A hand-closed chuck sits on the end of a lathe spindle, and this part joins the two. Datum: z = 0 at its rear face, with z toward the chuck's front.

- Spindle: 12 mm ground shaft that passes right through, with one flat 0.5 deep and 7 long, centred at z = 6.
- Scroll ring: 25.0 bore, 12 thick, turned by hand about the spindle's axis between z = 13.2 and 25.2. It should run close.
- A wave washer for a 25 mm shaft, 35 outside, presses the ring forward from z = 12.
- Guide disc: seats at z = 25.2 and keeps the ring on. It is held by three M3 x 25 countersunk screws on an 18.5 circle, and is 17.2 thick.
- It carries 0.25 N m in both directions, up to 1,000 rpm.
- A fixed bearing boss lies 2 mm behind z = 0.
- The chuck must come off with a hexagon key.
- 40 a year.

Bore and journal must be true to each other, or the chuck wobbles. Turning both in one chucking ensures that. 6061-T6 is light, cuts quickly and takes threads; black anodising protects it.

The bore is 12.02, a close slide on the ground shaft. The journal is 24.9, which leaves the ring 0.1 mm of play. Behind it a 40 mm collar, 12 long, backs the wave washer and gives 14 mm of wall for two M5 set screws at 90 degrees, so a 12 mm screw stays below the surface. One bears on the flat. The torque asks for 0.25 / 0.006 = 42 N at the shaft's surface.

Three M3 holes in the front end are threaded 9 deep, and the screws enter by 25 - 17.2 = 7.8. They leave about 1.7 mm of metal to the bore and to the journal. That is the tightest place in the part, so the holes are tapped in a jig.

CAD program (CadQuery, mm):

```python
"""Chuck hub."""

import math
import cadquery as cq

COLLAR_D = 40
COLLAR_L = 12
HUB_CHAMFER = 0.5
RING_BORE, RING_PLAY = 25, 0.1  # the spiral centres the jaws, so the ring is bored and runs close on its journal
JOURNAL_D, DRAG_H = RING_BORE - RING_PLAY, 1.2  # a wave washer drags on the ring
HUB_BORE, HUB_PCD, HUB_SCREW_TURNS, HUB_TAP_L, HUB_DRILL_L = 12.02, 18.5, (60, 180, 300), 9, 11.5
RING_T = 12
HUB_L = COLLAR_L + DRAG_H + RING_T


def polar(radius, angle):
    return radius * math.cos(math.radians(angle)), radius * math.sin(math.radians(angle))


def turned(*profile):
    """A solid of revolution about Z through (radius, z)."""
    return cq.Workplane("XZ").polyline(profile).close().revolve(360, (0, 0), (0, 1))


SET_SCREW_TURNS = (180, 270)

bore, collar, journal, c = HUB_BORE / 2, COLLAR_D / 2, JOURNAL_D / 2, HUB_CHAMFER
hub = turned((bore + c, 0), (collar - c, 0), (collar, c), (collar, COLLAR_L - c), (collar - c, COLLAR_L), (journal, COLLAR_L), (journal, HUB_L - c), (journal - c, HUB_L), (bore, HUB_L), (bore, c))
tapped = turned((0, 0), (1.5, 0), (1.5, -HUB_TAP_L), (1.25, -HUB_TAP_L), (1.25, -HUB_DRILL_L), (0, -HUB_DRILL_L - 0.75))
for turn in HUB_SCREW_TURNS:
    hub = hub.cut(tapped.translate((*polar(HUB_PCD / 2, turn), HUB_L)))

set_screw = cq.Workplane("YZ", origin=(0, 0, COLLAR_L / 2)).circle(2.5).extrude(COLLAR_D)  # M5 set screws
for turn in SET_SCREW_TURNS:
    hub = hub.cut(set_screw.rotate((0, 0, 0), (0, 0, 1), turn))

result = hub
```
